One head closes three cylinders of 78.3 mm bore, 88 mm apart, in a 90° V6 diesel. The same part serves both banks, turned end for end: 120,000 a year. From the middle of its lower face, M10 bolts pass 58 mm to each side at 44 and 132 mm fore and aft. Each cylinder has an upright M14 injector at its centre and four valves with 6 mm stems, 28 mm seat rings and 30 mm tappets. Two 22 mm camshafts lie 136 mm up and 54 mm apart, geared together at one end; their lobes are larger than their bearings. Gas peaks at 160 bar. Coolant comes from the block and returns to it through 8 mm holes; on the right bank a 22 mm pipe also joins the block to a port in the head's gearbox end. Exhaust leaves on the outer side, and air enters from the vee through a face that must lie level in the car. An M8 glow plug reaches each cylinder from that face. At the end away from the cam gears, oil rises from the block round the corner bolt on the vee side, and drains through a 10 mm hole 65 mm to the outer side and 144 mm along. Two 6 mm dowels stand 67 mm to the outer side, 88 mm fore and aft.

Valves straight below the camshafts would stand 27 mm from the middle, and their seat rings would overrun the 39 mm cylinder radius. I tilt them by 4°, which brings the seats to 17.5 mm. The rings then reach 38.8 mm.

The head is A356, cast with sand cores for ports and water, because the passages cross and no die could draw them. Over the cylinders the fire deck is 12 mm thick. A water channel runs between inlet and exhaust ports, and widens to 32 mm above them to pass the 19 mm injector bosses.

The bolts seat 70 mm up, inside the cam chamber. The chamber is open at camshaft height, because the lobes cannot pass the bearings; the shafts are laid in under caps. The inlet face slopes at 45°, which makes it level on a bank that leans by as much. Both ends carry bosses and sealing bores, since either may face the gearbox.

The model, in FreeCAD:

```python
"""Head."""

import FreeCAD as App
import Part
from FreeCAD import Vector
import math

THREAD_PITCH = {6: 1, 8: 1.25, 10: 1.5, 12: 1.75, 14: 2, 16: 2}


def shift(x, y, z=0):
    return App.Placement(Vector(x, y, z), App.Rotation())


def turn_x(angle):
    return App.Placement(Vector(0, 0, 0), App.Rotation(Vector(1, 0, 0), angle))


def turn_y(angle):
    return App.Placement(Vector(0, 0, 0), App.Rotation(Vector(0, 1, 0), angle))


def turn_z(angle):
    return App.Placement(Vector(0, 0, 0), App.Rotation(Vector(0, 0, 1), angle))


HOME, FLIP = shift(0, 0), turn_y(180)


def grid(xs, ys):
    return [(x, y) for x in xs for y in ys]


def box(x0, x1, y0, y1):
    return [(x0, y0), (x1, y0), (x1, y1), (x0, y1)]


def mirrored(points):
    return points + [(-x, y) for x, y in reversed(points)]


def on(place, spots):
    return [place * shift(*spot) for spot in spots]


def within(places, seats):
    return [place * seat for place in places for seat in seats]


def level(z):
    return shift(0, 0, z)


def under(z):
    """Looks down, with x mirrored."""
    return level(z) * FLIP


def rear(y):
    """Looks toward -y."""
    return shift(0, y) * turn_x(90)


def front(y):
    """Looks toward +y, with x mirrored."""
    return rear(y) * FLIP


def aimed(start, end):
    """The seat of a hole from start to end."""
    return App.Placement(Vector(*start), App.Rotation(Vector(0, 0, 1), Vector(*start) - Vector(*end)))


def placed(shape, seats):
    """Copies of a shape, one on each seat."""
    copies = []
    for seat in seats:
        for solid in shape.Solids:
            copy = solid.copy()
            copy.Placement = seat * solid.Placement
            copies.append(copy)
    return copies


def rounding(before, corner, after, r):
    """The start, middle and end of the arc that rounds a corner."""
    back, ahead = (before - corner).normalize(), (after - corner).normalize()
    half = back.getAngle(ahead) / 2
    reach = r / math.tan(half)
    middle = corner + (back + ahead).normalize() * (r / math.sin(half) - r)
    return corner + back * reach, middle, corner + ahead * reach


def prism(place, points, height, r=0):
    corners = [Vector(x, y, 0) for x, y in points]
    if r:
        arcs = [rounding(*three, r) for three in zip(corners[-1:] + corners[:-1], corners, corners[1:] + corners[:1])]
        edges = []
        for arc, following in zip(arcs, arcs[1:] + arcs[:1]):
            edges += [Part.Arc(*arc).toShape(), Part.makeLine(arc[2], following[0])]
        outline = Part.Wire(edges)
    else:
        outline = Part.makePolygon([*corners, corners[0]])
    return placed(Part.Face(outline).extrude(Vector(0, 0, height)), [place])[0]


def drafted(place, points, height, r, taper):
    """A box with round corners that narrows toward its top."""
    (x0, y0), _, (x1, y1), _ = points
    inset = height * math.tan(math.radians(taper))
    across = [Vector(x0, y0 + r, 0), Vector(x1, y0 + r, 0), Vector(x1 - inset, y0 + r, height), Vector(x0 + inset, y0 + r, height)]
    along = [Vector(x0 + r, y0, 0), Vector(x0 + r, y1, 0), Vector(x0 + r, y1 - inset, height), Vector(x0 + r, y0 + inset, height)]
    across = Part.Face(Part.makePolygon([*across, across[0]])).extrude(Vector(0, y1 - y0 - 2 * r, 0))
    along = Part.Face(Part.makePolygon([*along, along[0]])).extrude(Vector(x1 - x0 - 2 * r, 0, 0))
    quarter = Part.makeCone(r, r - inset, height, Vector(0, 0, 0), Vector(0, 0, 1), 90)
    corners = placed(quarter, [
        shift(x1 - r, y1 - r),
        shift(x0 + r, y1 - r) * turn_z(90),
        shift(x0 + r, y0 + r) * turn_z(180),
        shift(x1 - r, y0 + r) * turn_z(270),
    ])
    return placed(across.fuse([along, *corners]).removeSplitter(), [place])[0]


def turned(points):
    """A round part from its (radius, z) outline."""
    corners = [Vector(r, 0, z) for r, z in points]
    return Part.Face(Part.makePolygon([*corners, corners[0]])).revolve(Vector(0, 0, 0), Vector(0, 0, 1), 360)


def boss(seats, d, height, taper=0):
    top = d / 2 - height * math.tan(math.radians(taper))
    return placed(turned([(0, 0), (d / 2, 0), (top, height), (0, height)]), seats)


def stepped(start, *steps):
    """A round bar from z = start, with a (diameter, end) for each step."""
    ends = [start, *(z for _, z in steps)]
    return turned([(0, start), *((d / 2, z) for k, (d, _) in enumerate(steps) for z in ends[k:k + 2]), (0, ends[-1])])


def tube(points, d, bend):
    """A round bar along (x, z) points, with a bend at each corner."""
    corners = [Vector(x, 0, z) for x, z in points]
    path, start = [], corners[0]
    for three in zip(corners, corners[1:], corners[2:]):
        arc = rounding(*three, bend)
        path += [Part.makeLine(start, arc[0]), Part.Arc(*arc).toShape()]
        start = arc[2]
    path.append(Part.makeLine(start, corners[-1]))
    way = corners[1] - corners[0]
    ring = Part.makeCircle(d / 2, corners[0], way)
    ring.rotate(corners[0], way, 90)
    return Part.Wire(path).makePipeShell([Part.Wire(ring)], True, False, 1)


def pointed(d, depth):
    """A hole that ends in a drill's point of 118 degrees."""
    return turned([(0, 3), (d / 2, 3), (d / 2, -depth), (0, -depth - 0.3 * d)])


def removed(kind, size, depth):
    """The metal that one cut takes away, about its seat."""
    if kind == "face":
        w, length, cutter = size
        return prism(HOME, box(-w / 2, w / 2, -length / 2, length / 2), depth, cutter / 2)
    if kind == "tap":
        pitch = THREAD_PITCH[size]
        return stepped(3, (size, -depth), (size - pitch, -depth - 3 * pitch))
    if kind == "jig":
        return pointed(size, depth)
    if kind == "ream":
        return stepped(3, (size, -depth)).fuse(pointed(size - 0.3, depth + 0.5)).removeSplitter()
    return stepped(3, (size, -depth))


def machine(body, cuts):
    tools = []
    for kind, seats, size, depth in cuts.values():
        tools += placed(removed(kind, size, depth), seats)
    return body.cut(tools).removeSplitter()


CYLINDER_PITCH = 88
ROW = [-CYLINDER_PITCH, 0, CYLINDER_PITCH]
WIDE = 77
END = 153
HEAD_BOLTS = grid((-58, 58), (-132, -44, 44, 132))
WATER_HOLES = grid((-33, 33), (-128, -44, 44, 128))
DOWELS = grid([-67], (-88, 88))
OIL_DRAIN = (-65, -144)
HEAD_H, CAM_X = 136, 27
FLOOR = 70
TAPPET_TOP = 112
VALVE_TILT = 4
VALVE_Y = 17.5
PORT_D = 21
PORT_Z = 32
SEAT_RING = 28
GUIDE_D = 10
TAPPET_D = 30
SPRING_SEAT = 62
SEAT_TOP = 8
CAM_D = 22
CAM_SEAL = 36
TOWERS = (-128, -44, 44, 128)
TOWER_W = 14
CAM_CAP_SCREWS, COVER_SCREWS = grid((-43, 0, 43), [0]), grid((-74.5, 74.5), (-110, 0, 110))
GEAR_Y, GEAR_W = 140, 9.8
RAIL_X, RAIL_Z = 38.5, 102  # two oil rails pass the tappets and feed the cam bearings; oil comes up round a head bolt
A_SCREWS, B_SCREWS, END_BOSS = [(52, 98), (78, 122)], [(52, 100), (68, 122)], (-51, 96)
CORE_PLUG, OUTLET, OUTLET_SCREWS = (-11, 35), (26, 55), [(0, -23), (0, 23)]
END_A, END_B = rear(-END), front(END)
INLET_FACE = shift(103, 0, 73) * turn_y(45)
EXHAUST_FACE = shift(-WIDE, 0, 40) * turn_y(-90)
STUDS = on(EXHAUST_FACE, grid((-23, 23), ROW))
GLOW_PLUGS = on(INLET_FACE, grid([-10], ROW))
INLET_SIDE = shift(118, -106, 52) * turn_y(135)  # the wall of the first inlet port that stands upright in the car, from its top
VALVE_YS = [y + dy for y in ROW for dy in (-VALVE_Y, VALVE_Y)]


def end_b(spots):
    return on(END_B, [(-x, z) for x, z in spots])


def valve_seat(way, y):
    """The foot of a valve's axis: way is 1 for an inlet and -1 for an exhaust valve."""
    return shift(way * CAM_X, y, HEAD_H) * turn_y(way * VALVE_TILT) * level(-HEAD_H)


VALVE_SEATS = [valve_seat(way, y) for way in (1, -1) for y in VALVE_YS]
CAM_AXES = grid((-CAM_X, CAM_X), [HEAD_H])
END_PLUGS = on(END_A, [END_BOSS]) + end_b([END_BOSS])
# name: kind, seats, size, depth
HEAD_CUTS = {
    "fire face": ("face", [under(0)], (200, 350, 80), 4),
    "head bolts": ("drill", on(under(0), HEAD_BOLTS), 11.5, FLOOR + 3),
    "water holes": ("drill", on(under(0), WATER_HOLES), 8, 14),
    "dowels": ("ream", [shift(*spot) * FLIP for spot in DOWELS], 6.2, 8),
    "drain": ("drill", [shift(*OIL_DRAIN) * FLIP], 10, FLOOR + 8),
    "nozzles": ("drill", on(under(0), grid([0], ROW)), 7.5, 26),
    "cover face": ("face", [level(HEAD_H)], (210, 350, 80), 4),
    "gear slot": ("face", [shift(0, GEAR_Y, HEAD_H - 31)], (120, GEAR_W + 0.2, 8), 32),
    "bolt seats": ("flat", on(level(HEAD_H), HEAD_BOLTS), 18.5, HEAD_H - FLOOR),
    "cap screws": ("tap", within(on(level(HEAD_H), grid([0], TOWERS)), on(HOME, CAM_CAP_SCREWS)), 6, 15),
    "cover screws": ("tap", on(level(HEAD_H), COVER_SCREWS), 6, 13),
    "injector wells": ("flat", on(level(TAPPET_TOP), grid([0], ROW)), 12, TAPPET_TOP - 20),
    "injectors": ("tap", on(level(TAPPET_TOP), grid([0], ROW)), 14, 24),
    "seat rings": ("bore", [seat * FLIP for seat in VALVE_SEATS], SEAT_RING, SEAT_TOP),
    "tappet bores": ("bore", within(VALVE_SEATS, [level(TAPPET_TOP)]), TAPPET_D, TAPPET_TOP - SPRING_SEAT),
    "guides": ("ream", within(VALVE_SEATS, [under(PORT_Z)]), GUIDE_D, SPRING_SEAT + 3 - PORT_Z),
    "ends": ("face", on(END_A, [(20, 65)]) + end_b([(20, 65)]), (260, 190, 80), 4),
    "cam bearings": ("ream", on(END_A, CAM_AXES) + end_b(CAM_AXES), CAM_D, 119),
    "cam seals": ("bore", on(END_A, CAM_AXES) + end_b(CAM_AXES), CAM_SEAL, 8),
    "end screws": ("tap", on(END_A, A_SCREWS) + end_b(B_SCREWS) + within(end_b([OUTLET]), on(HOME, OUTLET_SCREWS)), 6, 15),
    "end plugs": ("tap", END_PLUGS, 10, 11.5),
    "water ports": ("bore", on(END_A, [CORE_PLUG]) + end_b([OUTLET]), 24, 12),
    "exhaust face": ("face", [EXHAUST_FACE], (84, 290, 40), 4),
    "studs": ("tap", STUDS, 8, 18),
    "inlet face": ("face", [INLET_FACE * shift(8, 0)], (70, 290, 40), 4),
    "manifold screws": ("tap", on(INLET_FACE, grid([16], ROW)), 6, 12),
    "glow plugs": ("tap", GLOW_PLUGS, 8, 24),
    "glow plug bores": ("jig", within(GLOW_PLUGS, [level(-27)]), 6.5, 68),
    "glow plug tips": ("jig", within(GLOW_PLUGS, [level(-95)]), 4.5, 23),
    "cam feed": ("jig", [aimed((CAM_X - 2, TOWERS[0], HEAD_H - 9), (*HEAD_BOLTS[4], 30))], 7, 96),
    "bearing feeds": ("jig", [aimed((way * CAM_X, y, HEAD_H - 9), (way * RAIL_X, y, RAIL_Z)) for way, y in grid((1, -1), TOWERS)[1:]], 3, 27),
}


def water_spine():
    """It runs between the inlet and the exhaust ports, widens above them, and washes each injector's boss all round."""
    return (
        prism(rear(124), mirrored([(4, 12), (4, 38), (16, 47), (16, 56)]), 248, 2)
        .cut(boss(on(HOME, grid([0], ROW)), 19, FLOOR))
        .cut(boss(VALVE_SEATS, GUIDE_D + 8, FLOOR))
    )


def head_cores():  # ports and water room
    cores = prism(rear(124), box(-48, -34, 47, 57), 254, 4)
    for way, leaving in ((1, [(62, PORT_Z), (110, PORT_Z + 48)]), (-1, [(-WIDE - 5, PORT_Z)])):
        port = tube([(way * 17.2, -4), (way * 19.7, PORT_Z), *leaving], PORT_D, 16)
        cores = cores.fuse(placed(port, [shift(0, y) for y in VALVE_YS]))
    rooms = [[(-42, 10), (39, 10), (39, 20), (8, 20), (8, 60), (-42, 60)], *[box(-42, 42, 10, 60)] * 2, [(-39, 10), (42, 10), (42, 60), (4, 60), (4, 20), (-39, 20)]]
    for y, room in zip(TOWERS, rooms):
        cores = cores.fuse(prism(rear(y + 7), room, 14, 4))
    cores = cores.cut(boss(within(end_b([OUTLET]), on(level(-23), OUTLET_SCREWS[:1])), 14, 12))  # keeps the lower screw hole dry
    return (
        cores.fuse(water_spine().Solids)
        .fuse(boss([seat * level(-24) for seat in on(END_A, [CORE_PLUG]) + end_b([OUTLET])], 20, 28))
    )


def cam_chamber():
    chamber = (
        prism(level(FLOOR + 1), box(-67, 67, 8 - END, END - 8), HEAD_H, 6)
        .cut(prism(level(FLOOR), box(-46, 46, -END, END), TAPPET_TOP - FLOOR))
    )
    for y in TOWERS:
        chamber = chamber.cut(prism(level(FLOOR), box(-49, 49, y - TOWER_W / 2, y + TOWER_W / 2), HEAD_H + 2, 3))
    chamber = (
        chamber.cut(prism(level(FLOOR), box(-49, 49, GEAR_Y - 10, END), HEAD_H + 2))
        .fuse(boss(within(VALVE_SEATS, [level(SPRING_SEAT + 2)]), TAPPET_D - 4, 52))
    )
    for y in VALVE_YS:  # a tunnel under each pair of tappets vents both wells, and drains them to the low side
        side = shift(-50, y) * turn_z(90) * turn_x(90)
        chamber = chamber.fuse(prism(side, box(-6, 6, FLOOR - 3, FLOOR + 13), 100, 4))
    return (
        chamber.fuse(boss(on(rear(TOWERS[-1] + 3), grid((-RAIL_X, RAIL_X), [RAIL_Z])), 8, 2 * TOWERS[-1] + 9))
        .fuse(boss([aimed((RAIL_X, TOWERS[0], RAIL_Z), (0, TOWERS[0], RAIL_Z)) * FLIP], 7, 2 * RAIL_X))
        .fuse(boss(on(rear(END + 4), CAM_AXES), CAM_D - 4, 2 * END + 8))
        .fuse(boss([seat * level(-6) for seat in on(END_A, CAM_AXES) + end_b(CAM_AXES)], CAM_SEAL - 4, 10))
    )


def recess(end, outline, depth, lean=0):
    """A cast hollow in an end of the head. Its floor lies so deep at the fire face, and leans in from there."""
    return (
        prism(end * level(-depth) * turn_x(-lean), box(-200, 200, -20, 200), 80)
        .common(prism(end * level(-40), outline, 45, 4))
    )


def head_casting():
    face_a, face_b = END_A * level(-12), END_B * level(-12)
    body = (
        prism(level(-2), box(-75, 75, 3 - END, END - 3), HEAD_H + 4, 5)
        .fuse(prism(level(-2), box(-WIDE, WIDE, -END - 2, END + 2), 7, 5))
        .fuse(prism(level(HEAD_H - 8), box(-80, 80, -END - 2, END + 2), 10, 5))
        .cut(recess(END_A, box(-56, 65, 5, 61), 12))
        .cut(recess(END_A, [(13, 61), (13, 40), (42, 12), (42, 61)], 6, 17))
        .cut(recess(END_A, box(-41, 41, 68, 107), 12))
        .cut(recess(END_B, box(-2, 80, 5, 60), 11))
        .cut(recess(END_B, box(-0.5, 36, 16, 60), 6, 17))
        .cut(recess(END_B, box(-43, -9, 5, 44), 12))
        .cut(recess(END_B, box(-6, 41, 66, 88), 12))
        .fuse(prism(EXHAUST_FACE * level(-4), box(-33, 33, -122, 122), 6, 6))
    )
    for y in ROW:
        body = body.fuse(prism(rear(y + 33), [(70, 6), (WIDE, 11), (118, 52), (82, 88), (70, 88)], 66))
    body = (
        body.fuse(prism(INLET_FACE * level(-8), box(-26, 26, -122, 122), 10, 5))
        .fuse(boss([INLET_SIDE * shift(13, 0, -2)], 18, 13, 3))
        .fuse(boss([INLET_SIDE * shift(38, 0, -2)], 16, 15, 3))
        .fuse(boss(on(level(HEAD_H - 22), COVER_SCREWS), 13, 20))
    )
    for face, way, screws in ((face_a, 1, A_SCREWS), (face_b, -1, B_SCREWS)):
        body = body.fuse(boss(on(face, CAM_AXES), 48, 14, 2))
        body = body.fuse(boss(on(face * level(-8), [(way * x, z) for x, z in [*screws, END_BOSS]]), 20, 22, 2))
    for rib in ([(-75, 0), (-56, 0), (-56, 23), (-58, 25), (-58, HEAD_H), (-63, HEAD_H), (-63, 23), (-75, 23)], box(65, 75, 0, 100)):
        body = body.fuse(prism(face_a, rib, 14))
    return (
        body.fuse(boss([shift(52, 17 - END, 4)], 24, 58))
        .fuse(boss(on(face_a, [CORE_PLUG]), 42, 14, 2))
        .fuse(drafted(face_a * shift(*CORE_PLUG), box(-26, 26, 0, 15), 14, 4, 2))
        .fuse(prism(face_b, box(-B_SCREWS[0][0], -END_BOSS[0], 88, 106), 14, 2))
        .fuse(prism(face_b, box(-9, -2, 0, 76), 14, 2))
        .fuse(drafted(face_b, box(36, 75, 24, 64), 7, 4, 5))
        .fuse(prism(face_b * level(-6), [(-43, 0), (-43, 53), (-51, 53), (-76, 28), (-86, 22), (-86, 3), (-76, 0)], 20, 2))
        .fuse(boss([end_b([OUTLET])[0] * level(-12)], 38, 14, 2))
        .fuse(boss(within(end_b([OUTLET]), on(level(-12), OUTLET_SCREWS)), 16, 14, 2))
        .cut(prism(level(HEAD_H + 2), box(-100, 100, -170, 170), 40))
        .cut(head_cores().Solids)
        .cut(cam_chamber().Solids)
    )


blank = head_casting()
result = machine(blank, HEAD_CUTS)
Part.show(result)
```
